- Job: end a lift cylinder's outward stroke 100 mm early, so that piston and rod bush stay far enough apart to resist side load.
- Datum: the piston's face on the rod side. From it a Ø32 spear stands 25 mm high round a Ø25 rod.
- At the other end, the cylinder head holds a cushion ring for a Ø32 spear 25 mm long. The ring's flat buffer is Ø46 and must be met 100 mm from the datum.
- The part travels with the piston and may not work loose.
- Load: 2.85 kN of hanging weight, pressed end to end whenever the stroke runs out.
- Surroundings: Ø100 bore, compressed air to 7 bar, a little grease.
- Quantity: 200 a year.

This is a spacer that must also pass the cushioning on, since it covers the piston's own spear. I turn it from 6061-T6 bar: it weighs about 0.35 kg, where steel would weigh 1 kg.

The body is Ø48, so its end face, Ø47 inside the chamfer, covers the Ø46 buffer with 0.5 mm to spare all round. That face lies 100 mm from the piston, and a new Ø32 spear stands 25 mm beyond it, with a slim lead of 1 mm over 3 mm to enter the ring.

At the piston end a seat 26 mm deep is bored 0.06 mm under the spear's diameter and pressed on. It is 1 mm deeper than the spear is long, so the tube seats on the piston's face. Beyond the seat the bore is Ø26, clear of the rod. The thinnest part of the body, round the seat, has 1,008 mm² and carries under 3 MPa.

The model, in FreeCAD:

```python
"""Stop tube. z = 0 is 1 mm above the piston's face, and z rises toward the cylinder head."""

import FreeCAD as App
import Part
from FreeCAD import Vector

LEAD = 0.5  # lead-in chamfer
STOP_TUBE, STOP_TUBE_D = 100, 48  # keeps the lift's guides 170 apart against the lean of the load
LIP_D = 26
SPEAR = 24
SPEAR_D = 32
SPEAR_LEAD = (1, 3)
BUFFER = 1
PRESS = 0.06  # interference of the seat on the piston's spear, on diameter
Z = Vector(0, 0, 1)


def half_section(points):
    """The outline (radius, z) of a turned piece."""
    corners = [Vector(r, 0, z) for r, z in points]
    return Part.Face(Part.makePolygon(corners + corners[:1]))


def spear_at(z):
    """The outline of a cushion spear, from the face that lands on the buffer, which lies BUFFER below z."""
    r, (narrow, long) = SPEAR_D / 2, SPEAR_LEAD
    return [(r, z - BUFFER), (r, z + SPEAR - long), (r - narrow, z + SPEAR)]


STOP_TUBE_OUT = [(STOP_TUBE_D / 2 - LEAD, -BUFFER), (STOP_TUBE_D / 2, LEAD - BUFFER), (STOP_TUBE_D / 2, STOP_TUBE - BUFFER - LEAD),
                 (STOP_TUBE_D / 2 - LEAD, STOP_TUBE - BUFFER), *spear_at(STOP_TUBE)]
STOP_TUBE_SEAT = (SPEAR_D - PRESS) / 2
STOP_TUBE_IN = [(STOP_TUBE_SEAT + LEAD, -BUFFER), (STOP_TUBE_SEAT, LEAD - BUFFER), (STOP_TUBE_SEAT, SPEAR + 1), (LIP_D / 2, SPEAR + 1), (LIP_D / 2, STOP_TUBE + SPEAR)]

piece = half_section(STOP_TUBE_OUT + STOP_TUBE_IN[::-1]).revolve(Vector(0, 0, 0), Z, 360)

result = Part.makeSolid(piece.Shells[0])
Part.show(result)
```
